Small thruster nozzles hang under the floor of a spacecraft model, each on its own post.
- Above: a 9 mm plywood floor. An M3 x 16 screw with a 0.8 mm washer comes down through a 3.4 mm hole.
- Below: a 3 mm metal plate, 47 mm under the floor. It is held by an M3 x 20 screw that comes up through a nozzle and reaches 6.5 mm past the plate.
- The nozzle's mouth is 48 mm below the post's lower end. When the model is pushed about it may take 30 N sideways there.
- The posts show between floor and plate, and should look slender.
- Eighty a year.

The knock makes 30 N x 95 mm = 2.85 N m at the floor. A plain 6 mm post would lever on its 3 mm radius, pull on the screw with 950 N and dig into the plywood. A flange 16 mm across and 2 mm thick at the top end widens the lever to 8 mm and cuts the pull to about 360 N.

Below the flange the post stays 6 mm across for its looks. Weakened by the screw hole it still has a section modulus of 19.9 mm³, so the stress is 30 x 93 / 19.9 = 140 MPa, about half the yield of 6061-T6.

It is turned from bar, 47 mm long in all. Both ends are tapped M3, 9 mm deep. The screws enter by 6.2 and 6.5 mm, so neither reaches the end of its thread before it clamps.

CAD program (build123d, mm):

```python
"""Nozzle post, flange up; z = 0 is halfway along it, 23.5 mm under the floor."""

from build123d import *

POST_D, POST_L = 6, 47
POST_THREAD, POST_FLANGE = 9, (16, 2)  # M3 at both ends; the flange bears on the floor
DOWN = (Align.CENTER, Align.CENTER, Align.MAX)

with BuildPart() as post:
    Cylinder(POST_D / 2, POST_L)
    with Locations((0, 0, POST_L / 2)):
        Cylinder(POST_FLANGE[0] / 2, POST_FLANGE[1], align=DOWN)
    with Locations((0, 0, POST_L / 2), Location((0, 0, -POST_L / 2), (180, 0, 0))):
        Hole(3 / 2, POST_THREAD)

result = post.part
```
